This latch keeps a pool robot's lid shut. One finger opens it, pushing up with about 20 N, and the same push then raises the lid.

All sizes are from the pivot, a 3 mm pin across the lid; y runs rearward, z up.

- The lid's opening is 65 mm wide and ends at z +10. Its rear wall stands at y +15.4.
- The body's fixed strike is 26 mm wide. Its underside is at z −16 and its front edge at y −1.4, with free room in front, and below it back to y +3.
- A handle lies at z −43.
- A torsion spring sits on the pin at mid-width: 5.1 mm outside, about 9 mm long. It pushes the latch's top forward.

Pulling on the lid must not open the latch. Slamming the lid must close it. The latch needs its own stops both ways. The pin goes in last, from the side, through latch and spring. Pool water and sun.

The hook catches right under the pivot, from 1.4 mm in front of it to 1.6 behind. A pull on the lid therefore has almost no lever to turn the latch. The overlap is 3 mm. A swing of 14° moves the hook 16 × sin 14° = 3.9 mm, which frees it with 0.9 mm to spare.

The finger goes under a pad that overhangs by about 6 mm. Two lugs near the ends carry the pin and act as stops: a heel rests on the lid's wall when shut, and a toe meets it after 14°. Three sloping ribs under the hook let the closing lid push it aside.

A cradle holds the spring's coil in line, and a forked rib on each side takes the pin. One long pin can then be pushed through everything without a jig.

Acetal slides well on the strike and the pin, and moulds in one piece. Only the 3.3 mm pivot holes need slides. The grade must be a UV-stabilised copolymer: plain acetal turns chalky and brittle in the sun, and pool chlorine attacks the homopolymer sooner.

The model, in CadQuery:

```python
"""Latch. A finger under the overhanging pad lifts it with about 20 N: that draws the hook behind the tongue from under the body's strike, and goes on to raise the lid.

The origin is the robot's, not the pivot: the pivot runs along x at y = LATCH_Y, z = LATCH_Z."""

import math
import cadquery as cq

FINE_DRAFT = 0.55  # degrees, on ribs, teeth and bores
FAR = 260  # a cut of this length passes through everything
SIDES = (-1, 1)  # right and left, or front and rear
PIN_D = 3
SPINE_X = 36
LATCH_Y, LATCH_Z, LATCH_TOP, LATCH_WALL_Y, LATCH_TURN = -136.5, 231, 241, -120, 14
CATCH_Z, CATCH_X, CATCH_Y, CATCH_DEEP = 215, 12, -137.9, 3


def tan(degrees):
    return math.tan(math.radians(degrees))


def both_sides(points):
    """The right half of an outline and its mirror image."""
    return [*points, *[(-u, v) for u, v in reversed(points)]]


LATCH_FACE = [(-137.5, LATCH_TOP - 0.8), (-148, 225), (-147.6, 222), (-141.3, 221), (-141.8, 194.5), (-140.8, 190.5)]
LATCH_BACK = [(-138.6, 190.5), (-139.1, 195), (-138.7, 223.5), (-144.4, 224.8), (-134.5, LATCH_TOP - 1.1)]
LATCH_HALF = SPINE_X - 3.8

wall_y = lambda z: LATCH_WALL_Y - 0.5 - (z - 170) * tan(FINE_DRAFT)
heel = (wall_y(222.8) - 0.05, 222.8)  # rests on the lid's wall
reach = wall_y(236) - LATCH_Y
toe = (LATCH_Y + (reach - 8 * math.sin(math.radians(LATCH_TURN))) / math.cos(math.radians(LATCH_TURN)), LATCH_Z + 8)  # meets it at the end of the swing
lug = [(-136.5, 239.5), (-146, 224), (-141, 222.3), heel, toe]
fork = [(-7, -4.2), (1, -3.9), (1, -1.85), (-1.75, -1.75), (-1.75, 1.75), (1, 1.85), (1, 4.2), (-3, 4.4)]
keeper = [(LATCH_Y + y, LATCH_Z + z) for y, z in fork]  # on each side of the spring
cradle = [(LATCH_Y + y, LATCH_Z + z) for y, z in ((-7, -4.4), (1.2, -4.3), (1.2, -2.7), (-2.65, -2.63), (-2.65, 2.63), (1.2, 2.7), (1.2, 4.3), (-3, 4.4))]  # holds its coil in line for the pin
tip = CATCH_Y + CATCH_DEEP
hook = [(-140, CATCH_Z - 3.8), (tip - 2.5, CATCH_Z - 3.6), (tip, CATCH_Z - 1.2), (tip, CATCH_Z - 0.25), (-140, CATCH_Z - 0.18)]
ramp = [(-140, CATCH_Z - 8.5), (tip - 0.1, CATCH_Z - 1.2), (-140, CATCH_Z - 1.2)]  # the closing lid cams the hook aside
ribs = [(lug, side * (LATCH_HALF - 1.5), 1.45) for side in SIDES] + [(keeper, side * 6.2, 0.9) for side in SIDES] + [(cradle, 0, 1)] + [(ramp, x, 1) for x in (-9, 0, 9)]

front = (
    cq.Workplane("XZ")
    .polyline(both_sides([(31, 190), (31, 197), (21, 220.5), (LATCH_HALF, 220.6), (LATCH_HALF, 250)]))
    .close()
    .extrude(FAR, both=True)
    .edges("|Y")
    .edges("<Z")
    .fillet(5)
)
latch = (
    cq.Workplane("YZ")
    .polyline([*LATCH_FACE, *LATCH_BACK])
    .close()
    .extrude(FAR, both=True)
    .edges("|X")
    .edges("<Y")
    .fillet(2)
    .intersect(front)
)

for profile, x, half in (*ribs, (hook, 0, CATCH_X)):
    wedge = (
        cq.Workplane("ZX", origin=(x, -147, 215))
        .rect(70, 2 * half)
        .extrude(LATCH_WALL_Y + 147, taper=FINE_DRAFT)
    )
    rib = (
        cq.Workplane("YZ", origin=(x, 0, 0))
        .polyline(profile)
        .close()
        .extrude(half + 1, both=True)
        .intersect(wedge)
    )
    latch = latch.union(rib)

pin = cq.Workplane("YZ", origin=(0, LATCH_Y, LATCH_Z)).circle((PIN_D + 0.3) / 2).extrude(SPINE_X, both=True)

result = latch.cut(pin)
```
